Please design the metal core of our smallest suction cup, nominal size 22 mm. It connects the rubber body to the vacuum holder and passes the air.

Take the plane where the rubber collar ends as zero. The holder lies below it: a male G1/8 stub up to 8 mm long, whose washer seals on your end face. Fitters use a 13 mm open-ended spanner, 6 mm thick, between that face and the collar.

Above zero, the rubber collar is 27 mm across. An 11 mm round support stands on your part, with its face at 14 mm and a 5.5 mm air bore. Round the support the rubber's surface drops to 9.5 mm.

The cup pulls with 16 N in drawing oil, and the joint with the rubber must stay airtight. The yearly need is 5,000.

The spanner sets the lower end: a hexagon 13 mm across flats and 7 mm high gives the 6 mm jaw 1 mm to spare. Its corners are turned down to 14.5 mm.

The G1/8 port is 10 mm deep, so it runs past the hexagon into the flange. There the 10 mm thread relief has plenty of metal round it. In the hexagon, 1.6 mm is left outside the thread. The floor is 3 mm thick, with a 4 mm air hole that lies inside the rubber's 5.5 mm bore.

The flange is 21 mm across and 6 mm high, and narrows to a 16 mm foot that backs the whole 11 mm support. A ring rib takes it to 23 mm, which leaves 2 mm of collar outside it. The rib keys the rubber mechanically, and the bonded surface makes the seal.

I turn it from 6061-T6 bar, thread it and mill the flats.

The part in build123d (millimetres):

```python
"""Insert XS."""

from dataclasses import dataclass
from build123d import *

@dataclass(frozen=True)
class Port:
    """Female pipe thread to ISO 228-1, and the hexagon round it."""

    name: str
    major: float
    minor: float
    pitch: float
    depth: float  # to the floor
    relief_d: float  # thread relief
    air_d: float  # reamed hole in the floor
    hex_af: float
    corner_d: float  # the hexagon's corners are turned off


@dataclass(frozen=True)
class Insert:
    port: Port
    hex_h: float  # higher than an open-ended spanner is thick
    flange_d: float
    flange_h: float
    foot_d: float  # flat that backs the support
    rib_w: float  # ring rib that locks into the collar


G18 = Port("G1/8", major=9.728, minor=8.566, pitch=0.907, depth=10, relief_d=10, air_d=4, hex_af=13, corner_d=14.5)
INSERT_XS = Insert(G18, hex_h=7, flange_d=21, flange_h=6, foot_d=16, rib_w=1)  # cup 22
RELIEF_W = 2.65
RIB_FROM, RIB_TO = 1.2, 2.7  # above the flange's bare face
FLARE_FROM = 3.5  # where the flange starts to narrow to its foot
FOOT_R = 2
RIB_R = 0.4  # no sharp edge cuts the rubber
HEX_CHAMFER, PORT_CHAMFER, AIR_CHAMFER = 0.6, 0.3, 0.3


def half_section(corners):
    """Sketch in the xz plane through corners, each (radius from the centre line, height, fillet)."""
    with BuildSketch(Plane.XZ) as section:
        with BuildLine():
            FilletPolyline([c[:2] for c in corners], radius=[c[2] for c in corners], close=True)
        make_face()
    return section.sketch


def flange_section(insert):
    """The buried part of an insert: ring rib, flare and foot."""
    edge = insert.flange_d / 2
    rib = edge + insert.rib_w
    return half_section([
        (0, 0, 0),
        (edge, 0, 0),
        (edge, RIB_FROM, RIB_R),
        (rib, RIB_FROM, RIB_R),
        (rib, RIB_TO, RIB_R),
        (edge, RIB_TO, RIB_R),
        (edge, FLARE_FROM, 0),
        (insert.foot_d / 2, insert.flange_h, FOOT_R),
        (0, insert.flange_h, 0),
    ])


insert = INSERT_XS

port, face, foot = insert.port, -insert.hex_h, insert.flange_h
thread, relief, air, floor = port.major / 2, port.relief_d / 2, port.air_d / 2, face + port.depth
with BuildPart() as part:
    revolve(flange_section(insert), Axis.Z)
    # spanner end
    with BuildSketch():
        Circle(port.corner_d / 2)
    extrude(amount=face)
    chamfer(part.edges().sort_by(Axis.Z)[0], HEX_CHAMFER)
    with BuildSketch():
        Circle(port.corner_d)
        RegularPolygon(port.hex_af / 2, 6, major_radius=False, mode=Mode.SUBTRACT)
    extrude(amount=face, mode=Mode.SUBTRACT)
    # port to ISO 228-1 with its thread relief, and the air hole through the floor
    with BuildSketch(Plane.XZ):
        Polygon((0, face), (thread + PORT_CHAMFER, face), (thread, face + PORT_CHAMFER), (thread, floor - RELIEF_W),
                (relief, floor - RELIEF_W), (relief, floor), (air, floor), (air, foot - AIR_CHAMFER),
                (air + AIR_CHAMFER, foot), (0, foot), align=None)
    revolve(axis=Axis.Z, mode=Mode.SUBTRACT)

result = part.part
```
